A wheel arm on a tracked robot needs a lever that turns with it on a fixed pivot, works its shock absorber and holds a track guide. Measure outboard from the arm's inboard face, and angles from the line pivot to wheel, upward positive.

The arm is 6 mm thick, with a 20 mm bore and three M3 countersunk screws at 14 mm radius: 45°, 165°, 285°. Two flanged bushes, 15 mm outside and 7 mm long, press in from the two ends; their flanges, 20 and 28 mm across, seat at 0 and 16 mm.

The shock's 6 mm wide eye is centred 32 mm out, 36 mm from the pivot at −26°. Its shoulder screw is 4 × 10 mm with an M3 end, and it pushes with up to 340 N.

The guide seats 40.5 mm out on two M5 screws, at (−18.7, −6.9) and (14.3, −14.3) mm from the pivot. A 16 mm cap on the pivot must stay reachable. Mud, rain; five a year.

Everything this lever holds stands at a different height, so I mill it from one block of 7075 and anodise it.

The body is a 35 mm round hub, from the arm's outer face to 16 mm, with webs to three posts. A 19.96 mm spigot on its back centres it in the arm, and three M3 threads hold the two together. The 15 mm bore runs right through with a lead at each end, so both bushes press into one straight hole.

The shock's post is 12 mm thick and ends at 28.9 mm, 0.1 mm short of the eye. At its root the shock bends it with 340 × 16 / 170 = 32 MPa. The screw's shoulder sits 3.8 mm deep in the post, so the thread isn't loaded sideways.

Two 11 mm posts rise to 40.5 mm for the guide, with M5 threads 12 mm deep. They stand about 20 mm from the pivot and leave the cap free for its key.

The part in CadQuery (millimetres):

```python
"""Left front lever."""

import cadquery as cq
from math import asin, atan2, cos, degrees, dist, hypot, radians, sin


def polar(r, angle, centre=(0, 0)):
    return centre[0] + r * cos(radians(angle)), centre[1] + r * sin(radians(angle))


def bearing_of(a, b):
    return degrees(atan2(b[1] - a[1], b[0] - a[0]))


def turned_by(point, angle, centre=(0, 0)):
    return polar(hypot(*point), bearing_of((0, 0), point) + angle, centre)


def ring_of(r, count, first=0, centre=(0, 0)):
    return [polar(r, first + 360 * k / count, centre) for k in range(count)]


THREAD_PITCH = {2.5: 0.45, 3: 0.5, 4: 0.7, 5: 0.8, 6: 1, 8: 1.25, 10: 1, 12: 1, 16: 1, 20: 1, 22: 1}  # fine from M10
RUN_FIT = 0.04
LEAD = 0.5
DISC_T = 9
HORN_GAP = 17
WHEEL_W = 2 * DISC_T + HORN_GAP
H_ARM = 12
ARM_T = 6
ARM_SCREW_R, SPIGOT_D = 14, 20
BUSH_D = 15
LEVER_L, LEVER_HUB_R, LEVER_TIP_R, LEVER_W, LEVER_HOLE_AT, LEVER_HOLE_D = 36, 17.5, 7, 16, 22, 3.2
LEVER_PHASES = [-26, 90, 120, 120, 90]  # from the arm
ARM_SCREW_FIRST = sum(LEVER_PHASES[1:3]) / 2 - 60  # 45 degrees, as on the robot's other arms
H_FRONT_SHOCK = 44
FORK_W = 6.2
PIN_D = 4
PIN_L = 10
PIN_THREAD_L = 4
H_TRACK = 70
H_WHEEL = H_TRACK - WHEEL_W / 2
SHOE_PHASE = 265
SHOE_BOLTS = [(8.5, -18), (13, 15.5)]
SHOE_BOSS_R = 5.5


def belt(circles):
    """A band laid anticlockwise round circles (x, y, r): each circle with the heading in and the angle of wrap."""
    headings = [
        bearing_of(a, b) - degrees(asin((b[2] - a[2]) / dist(a[:2], b[:2])))
        for a, b in zip(circles, circles[1:] + circles[:1])
    ]
    return [(c, headings[k - 1], (headings[k] - headings[k - 1]) % 360) for k, c in enumerate(circles)]


def on_circle(circle, heading):
    return polar(circle[2], heading - 90, circle)


def wrap(circles):
    """The lever's layer inside a band round circles."""
    wraps = belt(circles)
    last, heading, angle = wraps[-1]
    band = cq.Workplane(origin=(0, 0, ARM_T)).moveTo(*on_circle(last, heading + angle))
    for c, heading, angle in wraps:
        band = band.lineTo(*on_circle(c, heading)).threePointArc(
            on_circle(c, heading + angle / 2), on_circle(c, heading + angle)
        )
    return band.close().extrude(LEVER_W - ARM_T)


def posts(points, r, low, high):
    return cq.Workplane(origin=(0, 0, low)).pushPoints(points).circle(r).extrude(high - low)


def drill(body, points, z, d, depth):
    """Holes down from z, or up from it where the depth is negative."""
    return body.cut(posts(points, d / 2, z, z - depth))


ARM_SCREWS = ring_of(ARM_SCREW_R, 3, ARM_SCREW_FIRST)
FRONT_PIN = polar(LEVER_L, LEVER_PHASES[0])
SHOE_POSTS = [turned_by(p, SHOE_PHASE) for p in SHOE_BOLTS]
NOTCH_R = 25.65  # from the hub's axis to the corner between the arm and the shoe's boss


def is_corner(edge):
    """Whether an upright edge is a corner at which the outline doesn't run on smoothly."""
    r = hypot(edge.Center().x, edge.Center().y)
    return abs(r - LEVER_HUB_R) < 0.01 or abs(r - NOTCH_R) < 0.2


def make_left_front_lever():
    shock_top, shoe_top = H_FRONT_SHOCK - FORK_W / 2 - H_ARM, H_WHEEL - H_ARM
    lever = (
        posts([(0, 0)], LEVER_HUB_R, ARM_T, LEVER_W)
        .union(wrap([(0, 0, LEVER_TIP_R + 3), (*FRONT_PIN, LEVER_TIP_R - 1)]))
        .union(wrap([(0, 0, LEVER_TIP_R), *[(*p, SHOE_BOSS_R) for p in SHOE_POSTS]]))
        .edges("|Z")
        .filter(is_corner)
        .fillet(4.5)
    )
    lever = lever.union(posts([FRONT_PIN], LEVER_TIP_R - 1, LEVER_W, shock_top))
    lever = lever.union(posts(SHOE_POSTS, SHOE_BOSS_R, LEVER_W, shoe_top))

    # The spigot for the arm, the bore for the bushes, and the tapped holes
    lever = lever.union(posts([(0, 0)], (SPIGOT_D - RUN_FIT) / 2, 0, ARM_T))
    lever = drill(lever, [(0, 0)], LEVER_W, BUSH_D, LEVER_W)
    lever = (
        lever.edges("%CIRCLE")
        .filter(lambda e: abs(e.radius() - BUSH_D / 2) < 0.001)
        .chamfer(LEAD)
    )

    # Blind tapped holes, each with its core two pitches deeper
    pin_thread_top = shock_top - PIN_L + FORK_W
    lever = drill(lever, ARM_SCREWS, ARM_T, 3, -7)
    lever = drill(lever, ARM_SCREWS, ARM_T, 3 - THREAD_PITCH[3], -7 - 2 * THREAD_PITCH[3])
    lever = drill(lever, [FRONT_PIN], shock_top, PIN_D, PIN_L - FORK_W)
    lever = drill(lever, [FRONT_PIN], pin_thread_top, 3, PIN_THREAD_L + 1)
    lever = drill(
        lever, [FRONT_PIN], pin_thread_top, 3 - THREAD_PITCH[3], PIN_THREAD_L + 1 + 2 * THREAD_PITCH[3]
    )
    lever = drill(lever, SHOE_POSTS, shoe_top, 5, 12)
    lever = drill(lever, SHOE_POSTS, shoe_top, 5 - THREAD_PITCH[5], 12 + 2 * THREAD_PITCH[5])
    return drill(lever, [polar(LEVER_HOLE_AT, LEVER_PHASES[0])], LEVER_W, LEVER_HOLE_D, LEVER_W)


result = make_left_front_lever()
```
